An outdoor instrument's box head is closed at front and rear by flat covers of 3 mm sheet. This part keeps rain out between box and cover. Each head has two; 60 a year.

Datum: middle of the box's lower edge, x across and y up, in mm.

- Box end: 196 wide, 181 high. Its flat face is 12 wide at the sides, 15 high at the foot, and 8 at the top.
- Cover screws: M3 at x ±93 with y 24.5 and 156.5, and at x 0, y 176.5.
- Round each screw sits a steel spacer, 5 across and 1.3 thick, which sets the gap.
- The screws are up to 186 apart, so the sheet can't press hard between them.
- Covers come off for service and go back on.
- −20 to +40 °C, sun and rain.

With screws up to 186 mm apart, a hard rubber would bow the sheet and leak halfway between them. Closed-cell EPDM sponge seals under light pressure, takes no water in, and stands sun and frost. At 2 mm free, squeezed to the spacers' 1.3 mm, it is pressed by 35%, and the spacers keep anyone from crushing it further.

The frame follows the box outline, 196 × 181 mm, so no ledge is left outside to hold water. It is 12 mm wide at the sides, 8 at the foot and 9 at the top. The top band is 1 mm deeper than the face behind it, because that leaves 2 mm of sponge on both sides of the middle screw's hole.

The five holes are 5 mm, so the sponge fits closely round the spacers. A laser cuts the frame in one piece, without corner joints and without a die.

CAD program (build123d, mm):

```python
"""Head gasket."""

from build123d import *

GASKET_T = 2
GASKET_SPACER = {3: (3.2, 5), 4: (4.3, 6)}  # bore, outside
HEAD_Y0 = -114
HEAD_Y1 = 82
HEAD_Z0 = 374
HEAD_Z1 = 555
HEAD_W = HEAD_Y1 - HEAD_Y0
HEAD_H = HEAD_Z1 - HEAD_Z0
WALL_T = 12
ROOF_T = 8
GASKET_FOOT = 8
END_IN, END_DROP, END_TOP = 5, 24.5, 4.5
END_BOLTS = [(s * (HEAD_W / 2 - END_IN), z) for s in (-1, 1) for z in (END_DROP, HEAD_H - END_DROP)] + [(0, HEAD_H - END_TOP)]
DOWN = (Align.CENTER, Align.CENTER, Align.MAX)


def at(points, z, down=False):
    """Places on a level, with z up or down."""
    return [Pos(x, y, z) * Rot(180 * down, 0, 0) for x, y in points]


def drill(places, d, depth):
    with Locations(*places):
        Cylinder(d / 2, depth, align=DOWN, mode=Mode.SUBTRACT)


with BuildPart() as gasket:
    with BuildSketch():
        RectangleRounded(HEAD_W, HEAD_H, 1, align=(Align.CENTER, Align.MIN))
        with Locations((0, GASKET_FOOT)):
            RectangleRounded(HEAD_W - 2 * WALL_T, HEAD_H - GASKET_FOOT - ROOF_T - 1, 3, align=(Align.CENTER, Align.MIN), mode=Mode.SUBTRACT)
    extrude(amount=GASKET_T)
    drill(at(END_BOLTS, GASKET_T), GASKET_SPACER[3][1], GASKET_T)

result = gasket.part
```
